In a manipulator's lifting drive, an axle carries four rope sheaves and two guide rollers on a sliding block. The block is 70 mm wide, with a 20 mm reamed bore. Outward from each of its faces come bearings of 20 mm bore and 12 mm width, their middles 47, 65 and 83 mm from the block's centre, with spacers between. The first two are sheaves, each pulled with up to 2.0 kN in the same direction; the outermost is a lightly loaded roller. The stack needs 0.5 mm of float at each end and must be held from sliding off. The arm's walls stand 97 mm from the centre on both sides. 100 a year, in dry, enclosed running.

The bearings fix the diameter, so the question is whether 20 mm is strong enough. At the block's face the two sheaves bend the axle with 2.0 × 12 + 2.0 × 30 = 84 N m; over 785 mm³ that is 107 MPa, low for hardened shaft steel.

Ground shafting already has the fit and finish, at 19.98 mm. It only has to be cut, faced, chamfered 1 mm and grooved on a lathe. Two grooves, 19 mm across and 1.3 mm wide, take standard circlips. Their inner edges are 179 mm apart: 178 mm of stack and 0.5 mm of float at each end. They lie outside the rollers, where bending has run out, so they don't weaken the loaded part.

Another 4 mm beyond each groove's inner edge makes the length 187 mm, which leaves 3.5 mm to each wall.

The part in OpenSCAD (millimetres):

```openscad
// Carriage axle.

$fn = 96;

ROPE_X = 74;
FALL_STEP = 9;
THIRD_Y = ROPE_X - FALL_STEP;
// 20 g6, grooves to DIN 471
AXLE_R = 9.99;
CLIP_GROOVE = 9.5;
CLIP_SLOT = 1.3;
AXLE_END = 4;
SPACERS = [6, 16.5, 100, 12];
FLOAT = 0.5;  // at each end of an axle's stack
B6004 = [42, 12];  // outside and width, ISO 15
ROLLER_Y = THIRD_Y + B6004[1] + SPACERS[0];

CARRIAGE_SPAN = 2 * ROLLER_Y + B6004[1] + 2 * FLOAT;
span = CARRIAGE_SPAN;


// The half section of a turned piece, from [radius, height] points that rise.
module half_section(outside) {
    polygon(concat(
        [[0, outside[0][1]]],
        outside,
        [[0, outside[len(outside) - 1][1]]]
    ));
}

module groove(r, start, width) {
    rotate_extrude()
        translate([r, start])
            square([9, width]);
}

function axle_profile(span) =
    let (end = span / 2 + AXLE_END)
    [[AXLE_R - 1, -end], [AXLE_R, 1 - end], [AXLE_R, end - 1], [AXLE_R - 1, end]];

function axle_grooves(span) = [
    [CLIP_GROOVE, -span / 2 - CLIP_SLOT, CLIP_SLOT],
    [CLIP_GROOVE, span / 2, CLIP_SLOT]
];


difference() {
    rotate_extrude()
        half_section(axle_profile(span));
    for (place = axle_grooves(span))
        groove(place[0], place[1], place[2]);
}
```
